Ten of these blades drive the air in a centrifugal fan wheel that turns at 2800 r/min and has to give 600 m³/h at about 700 Pa. Measured from the wheel's axis, each stands between a flat disc and a flat shroud, both aluminium, 250 in outside diameter and 40 apart, and joins them for good; the shroud's eye is 140 in diameter and has to stay clear for the inlet, nothing may stand out past the rim, and the tip must trail the root as the wheel turns. The air is filtered coarsely and at 5 to 40 °C, and with four wheels in a machine 4800 blades are needed a year.

Disc and shroud are flat and parallel, so the blade can have the same width of 40 all along and a curve in one direction only. That makes it a plain strip, 1.5 thick, rolled to one radius of 110; no press tool is needed. The alloy is 5052, which rolls easily and can be welded to the aluminium disc and shroud.

The middle of its thickness runs from radius 74 to 124, so the root's corner stays 3.4 outside the eye and the tip's corner 0.4 inside the rim. The tip trails the root by 34 degrees.

The blade's own weight loads it most. About 12 g at a radius of 0.1 m gives 0.0123 x 0.1 x 293² = 106 N. Even if all of that bent the blade flatwise over its 40 span, the stress would be 106 x 40 / 8 / 28.7 = 18 MPa, which is little even for 5052 softened by welding. The flow at 700 Pa is an estimate, still to be tested.

The model, in OpenSCAD:

```openscad
// Wheel blade. Rolled to one radius; its tip trails its root.

$fn = 360;

WHEEL_D = 250;
WHEEL_EYE = 140;
BLADE_W = 40;
BLADE_T = 1.5;
BLADE_R = 110;
BLADE_SWEEP = 34;

function polar(r, angle) = [r * cos(angle), r * sin(angle)];

root = [WHEEL_EYE / 2 + 4, 0];
tip = polar(WHEEL_D / 2 - 1, -BLADE_SWEEP);

// Centre of the blade's arc, on the hub side of the chord
chord = tip - root;
half = norm(chord) / 2;
normal = [-chord.y, chord.x] / norm(chord);
centre = (root + tip) / 2 - sqrt(BLADE_R * BLADE_R - half * half) * normal;

tip_angle = atan2(tip.y - centre.y, tip.x - centre.x);
arc_angle = 2 * asin(half / BLADE_R);

module blade() {
    translate([centre.x, centre.y, 0])
        rotate([0, 0, tip_angle])
            rotate_extrude(angle = arc_angle)
                translate([BLADE_R - BLADE_T / 2, 0])
                    square([BLADE_T, BLADE_W]);
}

blade();
```
